The driver of a screwdriving robot floats upward on two parallel rods when a screw seats. Design the rod.

Heights are from the top of the plate that carries it:
- Plate: a recess 8.01 mm in diameter and 3 mm deep, then 6 mm of metal with a 5.5 mm hole.
- A linear ball bush for 8 mm shafts runs between 13 and 45 mm.
- At 70 mm a spring cap must seat squarely. Its web is 3 mm thick with a 5.5 mm hole, and an M5 lock nut 6.2 mm high goes on top.
- The rods stand 92 mm apart and are held only at the plate.
- Along the rod: the drive can push with 120 N, shared by two.
- Across the rod: the driver's torque of up to 0.7 N m is taken by the pair, at most 33 mm above the plate.
- The bit must find holes within 0.2 mm.
- Dry indoor air; 800 a year.

Balls roll on this rod for the machine's whole life, so its surface must be hard and true. I turn it from C45 steel, harden the running length and grind it to g6, about 7.99 mm. The threads at both ends stay soft.

The body is 73 mm long, from the bottom of the recess to the cap's seat, so the shoulder sets the spring's height without adjustment. Above it an M5 stud stands 11 mm: 3 for the cap, 6.2 for the nut and 1.8 to spare. The foot has an M5 hole 17 mm deep. An M5 x 20 screw reaches 14 mm into it through the plate.

Torque pushes each rod sideways with 0.7 / 0.092 = 7.6 N. At 33 mm that bends it by 7.6 x 33³ / (3 x 210,000 x 201) = 0.002 mm, so 8 mm is stiff enough with one end free.

The part in build123d (millimetres):

```python
"""Float rod. Hardened and ground to g6 for the ball bush; its M5 stud and hole stay soft.

Heights here are from the bench that the robot stands on; the top of the plate lies at 366.
"""

from build123d import *

TOOL_PLATE_Z = (357, 366)
ROD_D = 8
ROD_TOP = 436
ROD_FOOT = TOOL_PLATE_Z[1] - 3
ROD_STUD = 11
ROD_HOLE = 17


def outline(plane, corners):
    """A sketch through corners (u, v) or (u, v, radius)."""
    points = [c[:2] for c in corners]
    clockwise = sum(a[0] * b[1] - a[1] * b[0] for a, b in zip(points, points[1:] + points[:1])) < 0
    with BuildSketch(plane) as sketch:
        Polygon(*(points[::-1] if clockwise else points), align=None)
        for u, v, radius in (c for c in corners if len(c) > 2 and c[2]):
            fillet(sketch.vertices().sort_by_distance((u, v, 0))[0], radius)
    return sketch.sketch


def turned(profile, mode=Mode.ADD):
    """A body of revolution about Z through corners (diameter, z) or (diameter, z, radius)."""
    revolve(outline(Plane.XZ, [(c[0] / 2, *c[1:]) for c in profile]), Axis.Z, mode=mode)


top = ROD_TOP + ROD_STUD
with BuildPart() as part:
    turned([(5, ROD_FOOT), (ROD_D - 0.6, ROD_FOOT), (ROD_D - 0.01, ROD_FOOT + 0.3), (ROD_D - 0.01, ROD_TOP - 0.3), (ROD_D - 0.6, ROD_TOP), (5, ROD_TOP),
            (5, top - 0.5), (4, top), (0, top), (0, ROD_FOOT + ROD_HOLE), (5, ROD_FOOT + ROD_HOLE)])

result = part.part
```
